Each of a spraying drone's four legs is an 18 mm tube that must be fixed under the flat body, and removable for repair. The datum is the point where the leg's axis meets the body's underside, with x outboard. The leg leans 20 degrees, its foot outboard, and ends 9 mm short of the datum; a 3.2 mm cross hole runs fore and aft through it 22 mm down its axis. The body has M4 inserts at x = -16.9 and 7.1 mm, y = ±17 mm. In flight the leg pulls down with 125 N. In a 7 g landing it pushes up with 220 N and inward with 480 N. It is hosed daily. The fleet takes 12,000 a year.

Push and pull get separate paths. The leg's end butts on a shoulder in the socket, so landings don't load the cross bolt; the M3 bolt takes the pull. A slit with a clamp screw, 33 mm down, takes out the play that would let the leg rattle.

PA6-GF30 is moulded in one piece. The socket is 25 mm outside and 18.15 mm inside, and grips the leg over 30 mm. The flange is 46 x 36 mm and 4 mm thick, with a 3 mm gusset on the inboard side, where the leaning leg pushes.

The mould parts through the leg's axis, with a slide at each end of the socket. The room over the leg's end is cored out to avoid a thick lump. The four 4.5 mm screw holes lie askew to the slides, so they are drilled in a jig.

The model, in OpenSCAD:

```openscad
// Leg seat. The origin lies where the leg's axis meets the body's underside.

$fn = 96;

DRAFT = 1.0;
LEAST_DRAFT = 0.6;
M3_CLEAR = 3.4;
M4_CLEAR = 4.5;
ARM_Z = 532.0;
BODY_BOTTOM = -36.0;
RING_X = 98.0;
LEG_D = 18.0;
LEG_BORE = 18.15;
FITTING_D = 25.0;
SKID_X = 290.0;
SKID_Z = 15.0;
SPLAY = 20.0;
SIDES = [1, -1];
SEAT_AT = (ARM_Z + BODY_BOTTOM - SKID_Z) / cos(SPLAY);
SEAT_X = SKID_X - SEAT_AT * sin(SPLAY);
TEE_PAD = 12.6;
SEAT_FLANGE = [-23.0, 13.0];
SEAT_W = 46.0;
SEAT_T = 4.0;
SEAT_SCREWS = [for (x = [RING_X, 122.0], sy = SIDES) [x - SEAT_X, sy * 17.0]];
SEAT_FLOOR = 9.0;
SEAT_L = 39.0;
SEAT_FINS = [10.0, 15.0];
SEAT_PIN = 22.0;
SEAT_CLAMP = 33.0;
SEAT_FIN_R = 15.0;
LUG_R = 14.5;
LUG_D = 8.0;
LUG_Y = 7.0;
SLIT = 1.6;
eps = 0.01;

function lean(depth, angle = LEAST_DRAFT) = abs(depth) * tan(angle);

// Places children in the leg's frame: z runs up the leg, x to its outer side.
module along_leg() {
    rotate([0, -SPLAY, 0]) children();
}

// A round up from the origin; it narrows by the draft.
module peg(d, length, draft = 0) {
    cylinder(h = length, r1 = d / 2, r2 = d / 2 - lean(length, draft));
}

// A round hole along y, through both ends of a given width.
module cross_hole(d, width) {
    rotate([90, 0, 0]) cylinder(h = width + 2 * eps, d = d, center = true);
}

// A convex outline in the XZ plane that is widest at y = 0 and tapers to both sides.
module drafted(width) {
    rotate([90, 0, 0]) hull() {
        linear_extrude(height = eps, center = true) children();
        linear_extrude(height = width, center = true)
            offset(delta = -lean(width / 2)) children();
    }
}

module seat_flange() {
    bottom = -SEAT_T - lean(SEAT_SCREWS[0][1]);
    drafted(SEAT_W)
        translate([SEAT_FLANGE[0], bottom])
            square([SEAT_FLANGE[1] - SEAT_FLANGE[0], 1 - bottom]);
}

module seat_fins() {
    intersection() {
        for (t = SEAT_FINS)
            translate([0, 0, -t])
                rotate_extrude()
                    polygon([[0, -1.3], [SEAT_FIN_R, -1], [SEAT_FIN_R, 1], [0, 1.3]]);
        cube([80, 2 * 13.2, 80], center = true);
    }
}

// The lug of the slit clamp, on the leg's inner side.
module clamp_lug() {
    for (s = SIDES)
        translate([-LUG_R, 0, -SEAT_CLAMP])
            rotate([-90 * s, 0, 0]) peg(LUG_D + 0.4, LUG_Y, 2);
}

// Seats for head and nut of a bolt through the leg.
module bolt_pads() {
    for (s = SIDES)
        translate([0, s * 9, -SEAT_PIN])
            rotate([-90 * s, 0, 0]) peg(8, TEE_PAD - 9, 3);
}

// The clamp's slit, widest at the leg's open end, and the screw's hole.
module clamp_cuts() {
    start = -SEAT_L - 1;
    end = -SEAT_FINS[1] - 3;
    wide = SLIT / 2 + lean(end - start);
    translate([-22, 0, 0])
        rotate([90, 0, 90])
            linear_extrude(height = 22)
                polygon([[-wide, start], [wide, start], [SLIT / 2, end], [-SLIT / 2, end]]);
    translate([-LUG_R, 0, -SEAT_CLAMP]) cross_hole(M3_CLEAR, 2 * LUG_Y);
}

module leg_bore() {
    translate([0, 0, -SEAT_L - eps])
        cylinder(h = SEAT_L - SEAT_FLOOR + eps, d = LEG_BORE);
    // The chamfer at the bore's mouth.
    translate([0, 0, -SEAT_L - eps])
        peg(LEG_BORE + 2 * (0.5 + eps), 0.6 + eps, 45);
}

// Cores out the seat over the leg's end.
module seat_pocket() {
    translate([0, 0, 4])
        rotate([180, 0, 0]) peg(LEG_D - 3, SEAT_FLOOR + 4 + eps, DRAFT);
}

module seat() {
    difference() {
        union() {
            along_leg() {
                translate([0, 0, -SEAT_L]) cylinder(h = SEAT_L + 5, d = FITTING_D);
                seat_fins();
                clamp_lug();
                bolt_pads();
            }
            seat_flange();
            drafted(3) polygon([[SEAT_FLANGE[0] + 1, -2], [-3, -24], [-3, -2]]);
        }
        translate([-40, -40, 0]) cube([80, 80, 20]);
        along_leg() {
            leg_bore();
            seat_pocket();
            clamp_cuts();
            translate([0, 0, -SEAT_PIN]) cross_hole(M3_CLEAR, 2 * TEE_PAD);
        }
        for (p = SEAT_SCREWS)
            translate([p[0], p[1], -SEAT_T - 0.5])
                cylinder(h = SEAT_T + 0.5 + eps, d = M4_CLEAR);
    }
}

seat();
```
